Each of the two small wrist motors of a robot drives a toothed belt. The motor has to be held on the fork so that its belt can be tensioned. 800 pieces a year. Datum: the motor's axis, x along the fork; the two belts run 9° and 11° off it.

- Motor: 40 mm square flange, 6 mm thick; pilot Ø30 x 2.5; four M4 x 10 screws from the motor's side on a 46 mm circle, at 45°.
- Fork: flat seat 90 x 52 mm with 24 mm corners; four M4 threads at x ±32, y ±9. The motor hangs in an opening through the seat, 50 mm along x and 55 mm across, so the plate bears only at its two ends.
- Belt adjustment: 1.5 mm each way along x.
- The pulley starts 11 mm above the seat; plate and screw heads must stay below it.
- Belt pull up to 170 N; motor 0.6 kg.
- Dry, closed space.

The motor's screws come from one side and the fork's from the other, with a sliding fit between. A flat plate does all of it: threads for the motor, slots for the fork.

It is 84 x 48 mm, which leaves 3 mm at each end of the seat for the 1.5 mm of travel. Four slots, 4.5 mm wide, give that travel. The 30.2 mm hole centres the motor on its pilot.

At 4 mm thick the plate takes the whole 4 mm of screw that the 6 mm motor flange leaves. With 4 mm screw heads it stands 8 mm above the seat, 3 mm clear of the pulley. Four M4 screws at about 3 kN each hold some 1,800 N by friction, ten times the belt pull.

Mild steel sheet is laser cut and then tapped, and zinc keeps rust off.

The part in CadQuery (millimetres):

```python
"""Motor plate."""

import cadquery as cq

CLEAR = {3: 3.4, 4: 4.5, 5: 5.5, 6: 6.6, 8: 9, 10: 11, 12: 13.5}

# 100 W, 0.32 N m
SERVO_40_PCD = 46
SERVO_40_SCREW = 4
SERVO_40_PILOT = 30

BELT_TRAVEL = 1.5  # each way, to tension a belt
thickness = 4

result = (
    cq.Workplane("XY")
    .rect(84, 48)
    .extrude(thickness)
    .edges("|Z")
    .fillet(22)
    .faces(">Z")
    .workplane(origin=(0, 0, 0))
    .hole(SERVO_40_PILOT + 0.2)
    .faces(">Z")
    .workplane(origin=(0, 0, 0))
    .rarray(64, 18, 2, 2)
    .slot2D(2 * BELT_TRAVEL + CLEAR[4], CLEAR[4])
    .cutThruAll()
    .faces(">Z")
    .workplane(origin=(0, 0, 0))
    .polarArray(SERVO_40_PCD / 2, 45, 360, 4)
    .hole(SERVO_40_SCREW)
)
```
